We need the last housing of a robot's wrist, the one that tilts and carries the tool's reducer. Origin: wrist centre; x toward the tool, y along the tilt axis.

It hangs on the tilt reducer's output at y = −45: a 118 mm register, nine M12 threads at radius 50 in 29° steps about the −x side, and a 10 mm pin at x = 42.4, z = −26.5. They can be reached only from the +y side. The tool reducer sits at x = 148, with a 150 mm body 18 mm deep and eight M8 on 171; its flange is 190 mm across.

Two mitre gears, 59 mm across, meet at the origin in grease. One runs in a 62 × 14 mm bearing at x = 44 to 58. The other's far bearing is in a 68 mm cap, 12 mm thick, with its outer face at y = 56.

The neighbouring casting leaves a radius of 66 mm about y, opening to 98 mm about x beyond x = 130. The load is 1,620 N at x = 215, with tilting peaks of 2,500 N m. Keep it light. 1,500 a year.

Everything hangs from one side, so the joint at y = −45 decides the shape. A round hub, 126 mm across, stays 3 mm inside the room about the tilt axis. The nine M12 screws pass right through it from the far face at y = 63, where a wrench can reach them. Their 108 mm of grip makes them elastic, and so they keep their tension. At about 65 kN each they hold 9 × 65 × 0.12 × 0.05 m = 3.5 kN m by friction, above the 2.5 kN m peak. That takes screws of class 12.9, each on a hardened washer 24 mm across. A bare head would press on the aluminium with 65,000 N on 111 mm², about 580 MPa, sink in and lose the tension; the washer spreads it over 309 mm², which makes 210 MPa, below the casting's tensile strength of about 230 MPa.

From the hub a neck of 84 mm runs forward and flares to 190 mm for the tool reducer's flange.

The body is sand cast in aluminium A356 and heat-treated to T6: light, and hollow in one piece. A single core forms both crossing rooms and leaves 3.5 mm round the gear teeth. Bores and faces are then machined from three sides. An O-ring groove seals the face at the tilt reducer.

The model, in build123d:

```python
"""Hand housing."""

import math
from typing import NamedTuple
from build123d import *
from build123d.topology import SkipClean

DRAFT = 2
STOCK = 4  # left on a casting's machined faces
LEAD_IN = 0.8  # chamfer at bores, spigots and shaft ends
PRESS = 0.02  # interference of a bearing's outer ring, and of a locating pin
CORD, GROOVE_WIDTH, GROOVE_DEPTH = 2, 3, 1.5  # every O-ring is squeezed by a quarter
CIRCLIPS = {68: (2.5, 6.1, 7.8, 1.5), 90: (3, 7.6, 8.6, 1.75)}  # DIN 472 by bore: thickness, width, height of the lugs, depth of the groove
PITCHES = {3: 0.5, 4: 0.7, 5: 0.8, 6: 1, 8: 1.25, 10: 1.5, 12: 1.75, 16: 2, 20: 2.5, 24: 3}  # ISO 261, coarse
CLEARANCE = {3: 3.4, 4: 4.5, 5: 5.5, 6: 6.6, 8: 9, 10: 11, 12: 13.5, 16: 17.5, 20: 22}  # ISO 273, medium
HEADS = {3: (5.5, 2.5), 4: (7, 3), 5: (8.5, 4), 6: (10, 5), 8: (13, 6), 10: (16, 8), 12: (18, 10), 16: (24, 14), 20: (30, 17)}  # ISO 4762: head, key
RIGHT = (0, -1, 0)
LEFT = (0, 1, 0)
FORE = (1, 0, 0)
UP = (0, 0, 1)


def facing(way, x=0, y=0, z=0):
    """The plane through (x, y, z) that looks along way."""
    return Plane((x, y, z), x_dir=LEFT if way[0] else FORE, z_dir=way)


def polar(radius, angle):
    return radius * math.cos(math.radians(angle)), radius * math.sin(math.radians(angle))


def bolt_circle(count, d, start=0, without=()):
    return tuple(polar(d / 2, start + 360 * k / count) for k in range(count) if k not in without)


def oblong(x0, x1, y0, y1, radius=0):
    return [(x0, y0, radius), (x1, y0, radius), (x1, y1, radius), (x0, y1, radius)]


def outline(corners):
    """A face through corners (x, y) or (x, y, radius)."""
    with BuildSketch() as sketch:
        with BuildLine():
            Polyline(*[corner[:2] for corner in corners], close=True)
        make_face()
        for x, y, *radius in corners:
            if radius and radius[0]:
                fillet(sketch.vertices().sort_by_distance((x, y, 0))[0], radius[0])
    face = sketch.face()
    return face if face.normal_at().Z > 0 else -face


def turned(profile, plane=Plane.XY):
    """The profile (r, z) or (r, z, radius), revolved about the plane's normal."""
    with BuildPart() as body:
        revolve(Plane.XZ * outline(profile), Axis.Z)
    return plane * body.solid()


def ring(outer_d, inner_d, z0, z1, edge=0):
    """The profile of a ring or disc, its edges chamfered by edge."""
    outer, inner = outer_d / 2, inner_d / 2
    if not edge:
        return [(inner, z0), (outer, z0), (outer, z1), (inner, z1)]
    rim = [(outer - edge, z0), (outer, z0 + edge), (outer, z1 - edge), (outer - edge, z1)]
    return rim + ([(inner + edge, z1), (inner, z1 - edge), (inner, z0 + edge), (inner + edge, z0)] if inner else [(0, z1), (0, z0)])


def pad(corners, plane, *heights, edge=0, draft=DRAFT):
    """A drafted block on the plane with its top edge rounded; a negative height stands on the plane's back."""
    with BuildPart() as block:
        for height in heights:
            face = plane * outline(corners)
            extrude(face if height > 0 else -face, abs(height), taper=draft)
            if edge:
                fillet(block.faces().sort_by(Axis(plane.origin, plane.z_dir * height))[-1].edges(), edge)
    return block.solid()


def leaning_ends(start, end, reach, plane):
    """A block between two levels of the plane, whose faces there lean away from a level parting."""
    parting = Plane(plane.origin, x_dir=plane.z_dir, z_dir=UP)
    return pad(oblong(start + 0.2, end - 0.2, -2 * reach, 2 * reach), parting, reach, -reach, draft=1.1)


def lying(profile, plane):
    """A revolved body whose axis lies in a level parting: both end faces lean away from it."""
    reach = max(point[0] for point in profile) + 5
    start, end = min(point[1] for point in profile), max(point[1] for point in profile)
    with BuildPart() as body:
        add(turned(profile, plane))
        add(leaning_ends(start, end, reach, plane), mode=Mode.INTERSECT)
    return body.solid()


class Facing(NamedTuple):
    """A round flat face, d across, cut down through rise; open inside bore, or round a spigot that is left standing."""
    plane: Plane
    d: float
    bore: float = 0
    rise: float = STOCK + 2
    spigot: float = 0

    def solids(self):
        return [turned(ring(self.d, self.spigot, 0, self.rise), self.plane)]


class Bore(NamedTuple):
    """A seat with a lead-in at its mouth, opened out from a hole that is already there."""
    plane: Plane
    d: float
    depth: float
    rough_d: float = 0

    def solids(self):
        r = self.d / 2
        return [turned([(0, -self.depth), (r, -self.depth), (r, -LEAD_IN), (r + LEAD_IN, 0), (0, 0)], self.plane)]


class RingGroove(NamedTuple):
    """A groove in a bore, for an O-ring or a circlip; the plane is its deeper wall."""
    plane: Plane
    bore: float
    width: float = GROOVE_WIDTH
    sink: float = GROOVE_DEPTH

    def solids(self):
        return [turned(ring(self.bore + 2 * self.sink, 0, 0, self.width), self.plane)]


class FaceGroove(NamedTuple):
    """A groove in a joint face, for an O-ring of bore d."""
    plane: Plane
    d: float

    def solids(self):
        return [turned(ring(self.d + CORD + GROOVE_WIDTH, self.d + CORD - GROOVE_WIDTH, -GROOVE_DEPTH, 0), self.plane)]


class Holes(NamedTuple):
    """Drilled, tapped or reamed holes; a counterbore head_d across stands rise above the plane."""
    plane: Plane
    spots: tuple
    d: float
    depth: float
    kind: str = "drill"
    head_d: float = 0
    rise: float = 0
    pitch: float = 0
    passage: float = 0  # how deep the tap drill goes on

    @property
    def drill_d(self):
        return {"drill": self.d, "tap": self.d - self.pitch, "ream": self.d - 0.25}[self.kind]

    @property
    def drill_depth(self):
        return self.passage or self.depth + {"drill": 0, "tap": 3 * self.pitch, "ream": 2}[self.kind]

    def places(self):
        return [self.plane.location * Pos(*spot) for spot in self.spots]

    def solids(self):
        r, drill, top = self.d / 2, self.drill_d / 2, (self.head_d or self.d) / 2
        point = drill * math.tan(math.radians(20))
        profile = [(0, -self.drill_depth - point), (drill, -self.drill_depth), (drill, -self.depth), (r, -self.depth),
                   (r, 0), (top, 0), (top, self.rise), (0, self.rise)]
        hole = turned(list(dict.fromkeys(profile)))
        return [place * hole for place in self.places()]


def tapped(plane, spots, size, depth, pitch=0):
    return Holes(plane, spots, size, depth, "tap", pitch=pitch or PITCHES[size])


def for_screws(plane, spots, size, depth, sunk=0):
    """Clearance holes under heads that bear on the plane, counterbored from sunk above it."""
    return Holes(plane, spots, CLEARANCE[size], depth, head_d=HEADS[size][0] + 2 if sunk else 0, rise=sunk)


def circlip_groove(plane, bore):
    thickness, *_, sink = CIRCLIPS[bore]
    return RingGroove(plane, bore, thickness + 0.15, sink)


def machine(cuts):
    """Cuts faces and seats, then all holes, into the piece that is being built."""
    holes = [solid for cut in cuts if isinstance(cut, Holes) for solid in cut.solids()]
    with SkipClean():
        for cut in cuts:
            if not isinstance(cut, Holes):
                add(cut.solids(), mode=Mode.SUBTRACT, clean=False)
        if holes:
            add(holes, mode=Mode.SUBTRACT, clean=False)


class Reducer(NamedTuple):
    name: str
    flange_d: float
    flange: float
    body_d: float
    spigot: float  # how far the body stands out on the input side
    height: float  # to the output face
    output_d: float
    case_bolts: tuple
    case_screw: int
    output_bolts: tuple
    output_screw: int
    input_d: float
    ratio: float
    rated: float
    kg: float
    dowel_angle: float = 0  # on the output's bolt circle
    hub: float = 0  # how far a hub for a narrower link stands out of the output

    @property
    def face(self):
        return facing(UP, z=self.height + self.hub)

    @property
    def disc_room(self):
        return [round(share * (self.spigot + self.height)) - self.spigot for share in DISC_SHARES]

    @property
    def dowel_d(self):
        return min(self.output_screw, 10)

    def dowel_hole(self, plane, way=-1):
        """In the link whose face lies on this plane, against the output; or, with way 1, in the output itself."""
        return Holes(plane, (polar(math.hypot(*self.output_bolts[0]), way * self.dowel_angle),), self.dowel_d, self.dowel_d + 1, "ream")

    @property
    def seal_d(self):
        return self.body_d - 2 * GROOVE_DEPTH

    @property
    def race_d(self):
        return round(self.output_d * 0.92)

    @property
    def posts(self):
        return bolt_circle(12, (self.output_d + self.input_d) / 2, 15)

    @property
    def post_d(self):
        return round(self.output_d * 0.09)

    @property
    def bearing_width(self):
        return round(0.1 * (self.spigot + self.height))


DISC_SHARES = (0.24, 0.54)  # of a reducer's length, between which its discs lie
J4_REDUCER = Reducer("J4 reducer", 204, 35, 170, 30, 43, 158, bolt_circle(12, 188, 15), 8, bolt_circle(12, 140, 15, (5, 6)), 10, 72, 108, 1100, 13, 180)
J5_REDUCER = J4_REDUCER._replace(name="J5 reducer", flange=16, spigot=0, height=J4_REDUCER.spigot + J4_REDUCER.height, hub=15,
                                 case_bolts=bolt_circle(12, 188, without=(6,)), output_bolts=tuple(polar(50, 180 + 29 * k) for k in range(-4, 5)),
                                 output_screw=12, input_d=44, ratio=41, rated=1000, kg=12.5, dowel_angle=32)
J5_HUB_D = 118
J6_REDUCER = Reducer("J6 reducer", 190, 26, 150, 18, 47, 130, bolt_circle(8, 171, 22.5), 8, bolt_circle(12, 104, 15), 8, 40, 45, 620, 9, 30)
BEVEL_ROOM_D = 68
CAP_LENGTH, CAP_SINK, CAP_SEAL_D = 12, 7, 67.5  # a bearing cap lies sunk in its bore, in an O-ring and behind a circlip


def cap_seat(cap, face_d):
    """The bore of a bearing cap whose outer face lies on this plane; its shoulder lets a mitre gear pass."""
    mouth = cap.offset(CAP_SINK)
    return [Facing(mouth, face_d, 50, 10), Bore(mouth, BEVEL_ROOM_D, CAP_SINK + CAP_LENGTH, 58), Facing(cap.offset(-CAP_LENGTH - 8), BEVEL_ROOM_D - 3, 56, 8),
            RingGroove(cap.offset(-(CAP_LENGTH + GROOVE_WIDTH) / 2), BEVEL_ROOM_D), circlip_groove(cap, BEVEL_ROOM_D)]


HAND_HUB_D, HAND_HALF = 126, 45
J6_SEAT = facing(FORE, 148)
HAND_CAP = facing(LEFT, 0, 56)
HAND_BOLTS = for_screws(HAND_CAP.offset(CAP_SINK), J5_REDUCER.output_bolts, J5_REDUCER.output_screw, HAND_CAP.origin.Y + CAP_SINK + HAND_HALF + 1)
STUB_BEARING_D = 62
HAND_SEAL = FaceGroove(facing(RIGHT, 0, -HAND_HALF), CAP_SEAL_D)
HAND_CUTS = [
    Facing(facing(RIGHT, 0, -HAND_HALF - 3), HAND_HUB_D + 8, 20, 8),
    Bore(facing(RIGHT, 0, -HAND_HALF - 3), J5_HUB_D, 3, 30),
    HAND_SEAL,
    J5_REDUCER.dowel_hole(HAND_SEAL.plane),
    *cap_seat(HAND_CAP, HAND_HUB_D + 8),
    HAND_BOLTS,
    Facing(J6_SEAT, 202, 130, 10),
    Bore(J6_SEAT, J6_REDUCER.body_d, 20, 120),
    tapped(J6_SEAT, J6_REDUCER.case_bolts, 8, 16),
    Facing(facing(FORE, 66), STUB_BEARING_D + 3, 50, 30),
    Bore(facing(FORE, 66), STUB_BEARING_D - PRESS, 22, 52),
    Facing(facing(FORE, 35), STUB_BEARING_D - 2, 50, 9),  # lets the mitre gear pass
]


def hand_housing_body():
    face = J6_SEAT.origin.X + 5
    with BuildPart() as body:
        add(lying(ring(HAND_HUB_D, 0, -HAND_HALF - 3 - STOCK, HAND_CAP.origin.Y + CAP_SINK + STOCK), facing(LEFT)))
        add(lying([(0, 30), (42, 30), (42, 84, 20), (95, 126, 8), (95, face), (0, face)], facing(FORE)))
    return body.part


def hand_housing_cores():
    room, throat, cap, face = 33, STUB_BEARING_D / 2 - STOCK, BEVEL_ROOM_D / 2 - STOCK, J6_SEAT.origin.X  # the room is 3.5 clear of the mitre gears' teeth
    with BuildPart() as core:
        add(lying([(0, -90), (throat, -90), (throat, -38), (room + 1, -32), (room + 1, 36), (cap, 41), (cap, 102), (0, 102)], facing(LEFT)))
        add(lying([(0, 5), (room, 5), (room, 33), (throat, 39), (throat, 80), (33, 92), (62, 122), (71, face - 16),
                   (71, face + 50), (0, face + 50)], facing(FORE)))
    return [core.solid()]


def point(frame, x=0, y=0, z=0):
    return [round(v, 3) for v in (frame * Pos(x, y, z)).position]


with BuildPart() as housing:
    add(hand_housing_body())
    for core in hand_housing_cores():
        add(core, mode=Mode.SUBTRACT)
    machine(HAND_CUTS)

result = housing.part
```
